Design the shaft of a 1.8 kW servo motor. Positions are in mm behind the machine's mounting face.
- Output: 35 diameter from -79 to -3, with a keyway 10 wide, 5 deep and 60 long, open at the tip, and an M12 thread 25 deep.
- Bearing 6209 (bore 45) from 13.5 to 32.5, and 6206 (bore 30) from 166 to 182. The front one takes thrust both ways.
- Rotor core and two rings, bore 50, from 45 to 107, pressed on; key 14 × 9 × 45 centred at 76.
- Brake hub, bore 35, from 111 to 137, held both ways; key 10 × 8 × 22 centred at 124.
- A 21 mm hole in the rear bracket, from 184.8 to 188.
- Encoder socket, bore 10, stopping on the end face at 200; M4 screw.
- Loads: 1176 N radial at the tip, 490 N axial, 28.7 N m drive and 43 N m brake torque.
- 4,000 a year.

Everything has to slide on from one end or the other, so the diameters fall both ways from a 54 mm shoulder between 32.5 and 45. The front bearing comes from the tip. Rings, core, hub and rear bearing come from behind, over seats of 50, 35 and 30 mm.

The highest nominal bending stress is at the root of the output end: 1176 × 76/4,209 = 21 MPa. C45 carries that easily, and a 1.2 mm radius eases the corner. Circlip grooves in front of the bearing and behind the hub complete their axial hold.

I turn it from bar, mill the three keyways in line, and grind the seats on 60 degree centres cut into both threaded ends, so that they share one axis. The bearing seats are 0.012 mm over size and the core's 0.06 for a press fit; the hub's is 0.02 under, so that it slides on. A 20 mm neck passes the bracket, and a 9.99 mm stub takes the encoder.

The part in CadQuery (millimetres):

```python
"""Shaft."""

import math
import cadquery as cq

EDGE_BREAK = 0.3  # on the cut edges that a hand meets
FRONT_BEARING, FRONT_BEARING_Z = (45, 85, 19), 13.5
REAR_BEARING, REAR_BEARING_Z = (30, 62, 16), 166
FRONT_JOURNAL_END_Z = FRONT_BEARING_Z + FRONT_BEARING[2]
SHEETS = 100
SHEET_T = 0.5
STACK_Z = 51
STACK_L = SHEETS * SHEET_T
STACK_END_Z = STACK_Z + STACK_L
CORE_BORE = 50
BALANCE_T = 6
CORE_KEY, HUB_KEY = (14, 9, 45, 5.5, 3.8), (10, 8, 22, 5, 3.3)  # DIN 6885 A: width, height, length, depth in shaft and hub
TIP_Z, END_D, COLLAR_Z, ROOT_R = -79, 35, -3, 1.2
KEYWAY = (10, 5, 60)
END_THREAD = 25  # M12
SHOULDER_D, SPACER_D, HUB_SEAT_D, NECK_D, STUB_D = 54, 44, 35, 20, 10
NECK_END_Z, SHAFT_END_Z = 188, 200
BEARING_GRIP, CORE_GRIP = 0.012, 0.06  # interference on the shaft
FRONT_CLIP = (42.5, 1.75, 6.7, 4.7, 5.6)  # DIN 471 45: groove, thickness, lug, width, gap
HUB_CLIP = (33, 1.5, 5.6, 3.9, 5)  # DIN 471 35
BRAKE_HUB_Z = 111
BRAKE_HUB_L = 26
TAP_DRILL = {3: 2.5, 4: 3.3, 5: 4.2, 6: 5, 8: 6.8, 10: 8.5, 12: 10.2}
END_TAP = (12, END_THREAD, 30)
STUB_TAP = (4, 10, 12.5)


def tapped(plane, thread, thread_depth, depth):
    """The room of a blind hole that runs down from the plane's origin, with its drill point and thread."""
    r = TAP_DRILL[thread] / 2
    return (
        cq.Workplane(plane)
        .polyline([
            (0, 0), (thread / 2, 0), (thread / 2, -thread_depth), (r, -thread_depth),
            (r, -depth), (0, -depth - r * math.tan(math.radians(20)))])
        .close()
        .revolve(360, (0, 0, 0), (0, 1, 0))
    )


CORE_SEAT_Z = (STACK_Z - BALANCE_T, STACK_END_Z + BALANCE_T + 1)
HUB_END_Z = BRAKE_HUB_Z + BRAKE_HUB_L
CORE_KEY_Z, HUB_KEY_Z = STACK_Z + STACK_L / 2, BRAKE_HUB_Z + BRAKE_HUB_L / 2
SHAFT_STEPS = [
    (END_D, TIP_Z, COLLAR_Z),
    (FRONT_BEARING[0] + BEARING_GRIP, COLLAR_Z, FRONT_JOURNAL_END_Z),
    (SHOULDER_D, FRONT_JOURNAL_END_Z, CORE_SEAT_Z[0]),
    (CORE_BORE + CORE_GRIP, *CORE_SEAT_Z),
    (SPACER_D, CORE_SEAT_Z[1], BRAKE_HUB_Z),
    (HUB_SEAT_D - 0.02, BRAKE_HUB_Z, REAR_BEARING_Z),
    (REAR_BEARING[0] + BEARING_GRIP, REAR_BEARING_Z, REAR_BEARING_Z + REAR_BEARING[2] + 1),
    (NECK_D, REAR_BEARING_Z + REAR_BEARING[2] + 1, NECK_END_Z),
    (STUB_D - 0.01, NECK_END_Z, SHAFT_END_Z)]
CLIP_GROOVES = [(FRONT_CLIP[0], FRONT_BEARING_Z - FRONT_CLIP[1] - 0.1, FRONT_BEARING_Z), (HUB_CLIP[0], HUB_END_Z, HUB_END_Z + HUB_CLIP[1] + 0.1)]
SHAFT_CHAMFER = 0.6
KEYWAYS = [(KEYWAY[0], TIP_Z - KEYWAY[0], TIP_Z + KEYWAY[2], END_D / 2 - KEYWAY[1]),
           (CORE_KEY[0], CORE_KEY_Z - CORE_KEY[2] / 2, CORE_KEY_Z + CORE_KEY[2] / 2, CORE_BORE / 2 - CORE_KEY[3]),
           (HUB_KEY[0], HUB_KEY_Z - HUB_KEY[2] / 2, HUB_KEY_Z + HUB_KEY[2] / 2, HUB_SEAT_D / 2 - HUB_KEY[3])]


def shaft_line():
    """The shaft's outline as (radius, z); each step has a lead-in on the side that its parts come from."""
    line = []
    for d, start, end in SHAFT_STEPS:
        r, c = d / 2, SHAFT_CHAMFER
        line += [(r - c, start), (r, start + c)] if start < FRONT_JOURNAL_END_Z else [(r, start)]
        line += [(r, end - c), (r - c, end)] if end > CORE_SEAT_Z[0] else [(r, end)]
    return line


shaft = (
    cq.Workplane("XZ")
    .polyline([(0, TIP_Z), *shaft_line(), (0, SHAFT_END_Z)])
    .close()
    .revolve(360, (0, 0, 0), (0, 1, 0))
)
shaft = (
    shaft.edges("%CIRCLE")
    .filter(lambda e: abs(e.Center().z - COLLAR_Z) < 0.01 and e.radius() < END_D / 2 + 0.1)
    .fillet(ROOT_R)
)

for d, start, end in CLIP_GROOVES:
    shaft = shaft.cut(
        cq.Workplane("XY", origin=(0, 0, start)).circle(SHOULDER_D / 2).circle(d / 2).extrude(end - start)
    )

for width, start, end, floor in KEYWAYS:
    shaft = shaft.cut(
        cq.Workplane("YZ", origin=(floor, 0, (start + end) / 2))
        .slot2D(end - start, width, 90)
        .extrude(SHOULDER_D)
    )

# the output keyway's edges are broken
shaft = shaft.edges(
    cq.selectors.BoxSelector(
        (END_D / 2 - 1, -KEYWAY[0], TIP_Z + 2 * SHAFT_CHAMFER),
        (END_D / 2 + 0.1, KEYWAY[0], TIP_Z + KEYWAY[2] + 0.1),
    )
).chamfer(EDGE_BREAK)

for z, way, tap in ((TIP_Z, -1, END_TAP), (SHAFT_END_Z, 1, STUB_TAP)):
    plane = cq.Plane(origin=(0, 0, z), xDir=(1, 0, 0), normal=(0, -way, 0))
    shaft = shaft.cut(tapped(plane, *tap))
    # the 60 degree centres that it is ground on
    r = tap[0] / 2 + 0.5
    centre = (
        cq.Workplane(plane)
        .polyline([(0, 0), (r, 0), (0, -r * math.sqrt(3))])
        .close()
        .revolve(360, (0, 0, 0), (0, 1, 0))
    )
    shaft = shaft.cut(centre)

result = shaft
```
